An HDPE spray tank with 3 mm walls needs a mouth through which a team can pour 10 litres by hand. With the mouth's rim as z = 0, the tank's flat top lies at z = −20, on a lobe 79 mm across with a 50 mm hole; the lobe's rounded edge leaves a flat 65.8 mm across. A hand-turned cap, 70 mm outside, screws on with a 60 mm thread of 3 mm pitch and reaches down to z = −14; its soft foam gasket, 50 mm inside, seals on the rim. The joint to the tank must stay tight against pesticide for years and take the twist of the cap. Only 150 are wanted a year.

Rotational moulding would not form a clean thread on the tank itself, so the neck is a piece of its own. It is HDPE like the tank, since like materials fuse: it is spun against the tank and welds to it, with no glue or seal for the chemicals to attack.

A 49.6 mm spigot, 3 mm long, centres the neck in the hole through the wall. It has 0.2 mm of play all round: at the hole's full 50 mm it would bind and melt there before the flange meets the tank. Above it a flange, 65 mm across and 2 mm thick, gives the weld its area and fits on the flat of the lobe.

The thread runs from 1 to 13.5 mm below the rim, about four turns. Under it a 55.8 mm relief lets the threading tool run out. The 44 mm bore leaves 5.9 mm of wall there and a 7 mm wide rim, of which the gasket covers the outer 4 mm. At 150 a year, turning costs less than a threaded mould.

The model, in OpenSCAD:

```openscad
// Filler neck.

$fn = 96;

TANK_WALL = 3;
WING_TOP = 232;
FILLER_D = 60;
FILLER_TOP = 252;
FILLER_PITCH = 3;
FILLER_BORE = 44;
FILLER_HOLE = 50;
NECK_FLANGE_D = 65;
NECK_FLANGE_T = 2;
NECK_FOOT = WING_TOP - FILLER_TOP;
NECK_RELIEF_R = FILLER_D / 2 - 0.7 * FILLER_PITCH;
NECK_RELIEF_Z = NECK_FOOT + NECK_FLANGE_T + 1.5 * FILLER_PITCH;
SPIGOT_D = FILLER_HOLE - 0.4;  // play to spin in the tank's hole
FILLER_NECK = [
    [SPIGOT_D / 2, NECK_FOOT - TANK_WALL],
    [SPIGOT_D / 2, NECK_FOOT],
    [NECK_FLANGE_D / 2, NECK_FOOT],
    [NECK_FLANGE_D / 2, NECK_FOOT + NECK_FLANGE_T],
    [NECK_RELIEF_R, NECK_FOOT + NECK_FLANGE_T],
    [NECK_RELIEF_R, NECK_RELIEF_Z],
    [FILLER_D / 2, NECK_RELIEF_Z],
    [FILLER_D / 2, -1],
    [FILLER_D / 2 - 1, 0]
];
eps = 0.01;

// A solid turned piece about Z, from its outside half section.
module turned(outside) {
    low = outside[0][1];
    high = outside[len(outside) - 1][1];
    rotate_extrude()
        polygon(concat(outside, [[0, high], [0, low]]));
}

module neck() {
    low = NECK_FOOT - TANK_WALL;
    difference() {
        turned(FILLER_NECK);
        translate([0, 0, low - eps])
            cylinder(d = FILLER_BORE, h = -low + 2 * eps);
    }
}

neck();
```
